A hire drone needs a propeller that turns anticlockwise seen from above, and that a gloved hand can fit and remove.

Heights are from the motor bell's top face.
- Four headed studs stand at radius 10.9 mm, 90 degrees apart: necks 4 mm, heads 6 mm across and 2 mm high, undersides at 10.4 mm.
- A ground pin on the axis, 5.97 mm, reaches from 2.5 to 15.6 mm.
- A sprung plate, 25 mm across with a 10.6 mm hole, pushes the propeller up with 33 N.
- A cap 30.4 mm across and 1.2 mm thick, with a key 1.4 mm wide under it, will be bonded on top.
- Motors of the other hand have studs at radius 9.7 mm and must refuse it.
- The next rotor, of equal size, is 455 mm away.

Duty: 27 N at 6,200 rpm for at most 0.57 N m. Rain, -20 to 45 °C. 4,000 a year.

Twisted blades and a hub full of slots, 4,000 times a year, call for injection moulding. Glass-filled nylon is stiff enough and survives knocks. The bore is reamed afterwards.

Two blades reach 216 mm, which leaves 23 mm to the next rotor. Pitch is 152 mm. The chord is widest, 47 mm, at radius 47. Thickness falls from 4 mm near the hub to 1.4 at the tip. Half the lift, acting at about 150 mm, puts roughly 40 MPa on the blade just outside the hub.

Keyhole slots let the heads through 6.5 mm holes; the hub then turns 40 degrees, the way that running torque holds it. The spring lifts it until the heads lie in seats 0.6 mm deep, so it must be pressed down before it turns back. On studs at 9.7 mm the holes are 1.2 mm out, with only 0.25 mm of play.

A 10.2 mm long bore stops the hub from rocking. A rebate and a slot take the cap and its key.

CAD program (CadQuery, mm):

```python
"""Propeller CCW. z = 0 is the middle of the hub's web, 9.5 mm above the motor bell's top face."""

from math import cos, radians, sin
import cadquery as cq

STUD_NECK_D = 4
STUD_HEAD_D = 6
BAYONET = 40
STUD_SEAT = 0.6
CCW, CW = 1, -1
STUD_R = {CCW: 10.9, CW: 9.7}  # each hand has its own circle, so the wrong propeller won't go over the heads
HUB_D = 33
HUB_TOP = 4.2
HUB_SKIRT = 8.5
HUB_WALL = 1.8
HUB_WEB = 3
HUB_BOSS_D = 11
HUB_BORE, HUB_GUIDE_D, HUB_GUIDE = 6, 10, 6  # reamed
CAP_D = 30.4
CAP_T = 1.2
CAP_PLAY = 0.15
CAP_KEY, KEY_SLOT = (1.4, 0.8), 1.5  # the key sets the cap to the blades, and hides the gate
PROP_PITCH, BLADE_EDGE = 152, 0.9
BLADE = [(8, 13, 13, 3.6, 0), (20, 14, 16.5, 4, 0.2), (33, 15.7, 22.3, 4, 0.55), (47, 16.7, 26.2, 3.8, 0.88), (62, 16, 23.8, 3.5, 1),
         (80, 13.7, 19.4, 3.2, 1), (105, 11.9, 15.6, 2.8, 1), (135, 10.2, 12.2, 2.4, 1), (165, 9.2, 9.8, 2, 1), (192, 8.3, 8.1, 1.7, 1), (216, 7.5, 6.8, 1.4, 1)]
DRAFT = 1


def polar(radius, count, start=0):
    return [(radius * cos(radians(start + 360 * k / count)), radius * sin(radians(start + 360 * k / count))) for k in range(count)]


def turned(profile):
    """Revolves (radius, z) points about z."""
    return cq.Workplane("XZ").polyline(profile).close().revolve(360, (0, 0), (0, 1))


def blade_line(station, along, skin=0):
    """A point of a blade section, 0 at the leading edge and 1 at the trailing: on the camber line, or on the upper (1) or lower (-1) skin."""
    radius, lead, trail, thickness, share = station
    y = lead - along * (lead + trail)
    z = share * (y * PROP_PITCH / radians(360) / radius + 0.16 * (lead + trail) * along * (1 - along))
    if skin:
        z += skin * (BLADE_EDGE + (thickness - BLADE_EDGE) * 3.3 * along ** 0.75 * (1 - along)) / 2
    return cq.Vector(radius, y, z)


def blade_section(station):
    steps = [k / 8 for k in range(9)]
    upper, lower = ([blade_line(station, t, skin) for t in steps] for skin in (1, -1))
    return cq.Wire.assembleEdges([
        cq.Edge.makeSpline(upper, parameters=steps),
        cq.Edge.makeLine(upper[-1], lower[-1]),
        cq.Edge.makeSpline(lower[::-1], parameters=steps),
        cq.Edge.makeLine(lower[0], upper[0]),
    ])


def arc_slot(radius, start, end, width):
    """The outline of a round-ended slot along an arc about the origin."""
    def at(r, angle, ahead=0):
        a = radians(angle)
        return (r * cos(a) - ahead * sin(a), r * sin(a) + ahead * cos(a))

    w, middle = width / 2, (start + end) / 2
    return (
        cq.Workplane("XY")
        .moveTo(*at(radius + w, start))
        .threePointArc(at(radius + w, middle), at(radius + w, end))
        .threePointArc(at(radius, end, w), at(radius - w, end))
        .threePointArc(at(radius - w, middle), at(radius - w, start))
        .threePointArc(at(radius, start, -w), at(radius + w, start))
        .close()
    )


def anticlockwise_propeller(stud_r):
    r, web, boss, guide, draft, tip = HUB_D / 2, HUB_WEB / 2, HUB_BOSS_D / 2, HUB_GUIDE_D / 2, 0.15, BLADE[-1][0]

    blade = cq.Workplane(obj=cq.Solid.makeLoft([blade_section(s) for s in BLADE]))
    for edge in (BLADE[-1][1], -BLADE[-1][2]):  # clipped tip corners
        corner = [(tip - 5, edge * 1.25), (tip + 1, edge * 1.25), (tip + 1, edge * 0.55)]
        blade = blade.cut(cq.Workplane("XY").polyline(corner).close().extrude(9, both=True))

    part = (
        turned([(0, -HUB_SKIRT), (r - draft, -HUB_SKIRT), (r, 0), (r - draft, HUB_TOP + CAP_T), (0, HUB_TOP + CAP_T)])
        .union(blade)
        .union(blade.rotate((0, 0, 0), (0, 0, 1), 180))
        .cut(turned([(boss, web), (r - HUB_WALL - draft, web), (r - HUB_WALL, HUB_TOP), (boss - draft, HUB_TOP)]))
        .cut(turned([(0, -HUB_GUIDE), (guide - draft, -HUB_GUIDE), (guide, -web), (r - HUB_WALL - draft, -web), (r - HUB_WALL, -HUB_SKIRT), (0, -HUB_SKIRT)]))
    )
    part = part.cut(cq.Workplane("XY", origin=(0, 0, -HUB_GUIDE)).circle(HUB_BORE / 2).extrude(HUB_GUIDE + HUB_TOP))

    top = cq.Workplane("XY", origin=(0, 0, HUB_TOP))
    part = part.cut(top.circle(CAP_D / 2 + CAP_PLAY).extrude(CAP_T, taper=-DRAFT))  # rebate for the cap
    part = part.cut(top.rect(HUB_BOSS_D + 1, CAP_KEY[0] + 2 * CAP_PLAY).extrude(-KEY_SLOT))

    # keyhole slots: running torque holds the studs at their narrow ends
    for start in range(45, 360, 90):
        part = part.cut(arc_slot(stud_r, start - BAYONET, start, STUD_NECK_D + 0.2).extrude(web, both=True))
    part = part.cut(
        cq.Workplane("XY").pushPoints(polar(stud_r, 4, 45 - BAYONET)).circle(STUD_HEAD_D / 2 + 0.25).extrude(web, both=True)
    )

    # seats, which the heads leave only while the hub is pressed down on its spring
    return part.cut(
        cq.Workplane("XY", origin=(0, 0, web - STUD_SEAT))
        .pushPoints(polar(stud_r, 4, 45))
        .circle((STUD_HEAD_D + 0.4) / 2)
        .extrude(STUD_SEAT)
    )


result = anticlockwise_propeller(STUD_R[CCW])
```
